Under the 12 mm steel top of a welding table we want stiffeners running across its width, 120 a year. Measured from the table's centre line, the inner faces of the side skirts lie 552 mm to each side, and the frame tubes that support the top have their centres at 490 mm. The tubes' upper faces are 68 mm below the underside of the top. The top has rows of 28 mm clamp holes at 100 mm pitch, which must stay open from below. The worst-placed stiffener carries 8.1 N per mm of its length between the tubes. The top also carries the welding return current.

This is a plain strip on edge, 1,104 mm long to meet both skirts and 68 mm high to stand on the tubes, so the load goes straight down into the frame.

Thickness is the free choice. Over 980 mm the load gives 8.1 x 980² / 8 = 970 N m. A strip of 8 x 68 mm has a section modulus of 6.2 cm³, so it sees about 158 MPa even without help from the top. Welded to the 12 mm plate it sees less. Between two rows of holes there are 72 mm of solid plate, so an 8 mm strip leaves plenty of room for the clamps and the weld.

Mild steel S235 welds readily to the top and conducts with it. The strip is laser-cut, with no holes or bends, and is oiled with the finished top instead of painted.

CAD program (build123d, mm):

```python
"""Top rib."""

from functools import cache
from typing import NamedTuple
from build123d import *

UP = (Align.CENTER, Align.CENTER, Align.MIN)
DOWN = (Align.CENTER, Align.CENTER, Align.MAX)
WAYS = {"+X": (1, 0, 0), "-X": (-1, 0, 0), "+Y": (0, 1, 0), "-Y": (0, -1, 0), "+Z": (0, 0, 1), "-Z": (0, 0, -1)}
NEXT_AXIS = {"X": (0, 1, 0), "Y": (0, 0, 1), "Z": (1, 0, 0)}
PITCH = {3: 0.5, 4: 0.7, 5: 0.8, 6: 1, 8: 1.25, 10: 1.5, 12: 1.75, 16: 2, 20: 2.5}
TAP_DRILL = {3: 2.5, 4: 3.3, 5: 4.2, 6: 5, 8: 6.8, 10: 8.5, 12: 10.2, 16: 14, 20: 17.5}
REAMED_OFF, PRE_DRILL = 0.2, 0.5  # the drill before a reamer is so much smaller, and goes so much deeper
DRILL_POINT = 0.3  # in diameters, at 118 degrees


class Drilled(NamedTuple):
    """Plain holes that open toward `out`; bore is a counterbore (diameter, depth), sink a countersink's diameter."""
    out: object
    points: list
    d: float
    depth: float
    bore: tuple = ()
    sink: float = 0
    above: float = 0  # rough metal over the points
    reamed: bool = False


class Tapped(NamedTuple):
    """Threads of size m; a blind one is drilled three pitches deeper."""
    out: object
    points: list
    m: int
    depth: float
    through: bool = False
    fine: float = 0  # the pitch, if it isn't the coarse one
    passage: float = 0  # how deep the core hole runs on, for grease

    @property
    def pitch(self):
        return self.fine or PITCH[self.m]

    @property
    def core(self):
        return self.m - self.fine if self.fine else TAP_DRILL[self.m]


class Groove(NamedTuple):
    """A groove round a turned piece, of diameter d, from z upward."""
    d: float
    z: float
    width: float


class Pocket(NamedTuple):
    """A round seat (size: its diameter) or a rounded rectangle (size: width, height, radius) sunk below `at`."""
    out: str
    at: tuple
    size: object
    depth: float
    above: float = 0
    lead_in: float = 0


class Faced(NamedTuple):
    """A flat through `at`, open on all sides: the stock over a rectangle is taken off."""
    out: str
    at: tuple
    size: tuple
    stock: float


def facing(out, at=(0, 0, 0)):
    """The plane through a point that looks along a named way, or along a vector."""
    return Plane(at, x_dir=NEXT_AXIS[out[1]], z_dir=WAYS[out]) if isinstance(out, str) else Plane(at, z_dir=out)


def seat(out, at=(0, 0, 0), turn=0):
    return facing(out, at).location * Rot(0, 0, turn)


def mouths(holes, rise=0.0):
    """Places on the axes of a list of holes, `rise` outside their mouths."""
    return [facing(holes.out, p).offset(rise).location for p in holes.points]


def machine(features):
    """Cuts the listed features into the part that is being built."""
    for f in features:
        if isinstance(f, Faced):
            with Locations(seat(f.out, f.at)):
                Box(*f.size, f.stock, align=UP, mode=Mode.SUBTRACT)
        elif isinstance(f, Pocket):
            with BuildSketch(facing(f.out, f.at).offset(-f.depth)) as floor:
                RectangleRounded(*f.size) if isinstance(f.size, tuple) else Circle(f.size / 2)
            extrude(floor.sketch, amount=f.depth + f.above, mode=Mode.SUBTRACT)
            if f.lead_in:
                with Locations(seat(f.out, f.at)):
                    Cone(f.size / 2, f.size / 2 + f.lead_in, f.lead_in, align=DOWN, mode=Mode.SUBTRACT)
        elif isinstance(f, Tapped):
            with Locations(*mouths(f)):
                Cylinder(f.m / 2, f.depth, align=DOWN, mode=Mode.SUBTRACT)
                if not f.through:
                    Cylinder(f.core / 2, f.passage or f.depth + 3 * f.pitch, align=DOWN, mode=Mode.SUBTRACT)
        elif isinstance(f, Groove):
            with BuildSketch(Plane.XY.offset(f.z)) as band:
                Circle(f.d / 2 + 3)
                Circle(f.d / 2, mode=Mode.SUBTRACT)
            extrude(band.sketch, amount=f.width, mode=Mode.SUBTRACT)
        elif isinstance(f, Drilled):
            with Locations(*mouths(f, f.above)):
                Cylinder(f.d / 2, f.depth + f.above, align=DOWN, mode=Mode.SUBTRACT)
                if f.reamed:
                    d, depth = round(f.d - REAMED_OFF, 1), f.depth + f.above + PRE_DRILL
                    add(turned([(0, -depth - DRILL_POINT * d), (d, -depth), (d, -1), (0, -1)]), mode=Mode.SUBTRACT)
                if f.bore:
                    Cylinder(f.bore[0] / 2, f.bore[1] + f.above, align=DOWN, mode=Mode.SUBTRACT)
                if f.sink:
                    Cone(f.d / 2, f.sink / 2, (f.sink - f.d) / 2, align=DOWN, mode=Mode.SUBTRACT)


def turned(profile, features=()):
    """A round piece from its half section, as (diameter, z) corners."""
    with BuildPart() as piece:
        with BuildSketch(Plane.XZ):
            Polygon(*[(d / 2, z) for d, z in profile], align=None)
        revolve(axis=Axis.Z)
        machine(features)
    return piece.part


def plate(outline, thickness, features=()):
    """A flat piece on z = 0 from its sketch."""
    with BuildPart() as piece:
        extrude(outline, amount=thickness, dir=(0, 0, 1))
        machine(features)
    return piece.part


GRID = 40
TABLE_W = 1200
TOP_T = 12
EDGE_H = 2 * GRID
TOP_W = TABLE_W - 2 * GRID
SKIRT_H, SKIRT_T = EDGE_H - TOP_T, 8


def strip_outline(length, screws):
    """A skirt or rib under the top; y is its height over the subframe."""
    with BuildSketch() as outline:
        Rectangle(length, SKIRT_H, align=(Align.CENTER, Align.MIN))
        if screws:
            with Locations(*screws):
                Circle(3.5, mode=Mode.SUBTRACT)
    return outline.sketch


TOP_RIB = (TOP_W - 2 * SKIRT_T, ())


@cache
def make_top_rib():
    return plate(strip_outline(*TOP_RIB), SKIRT_T)


result = make_top_rib()
```
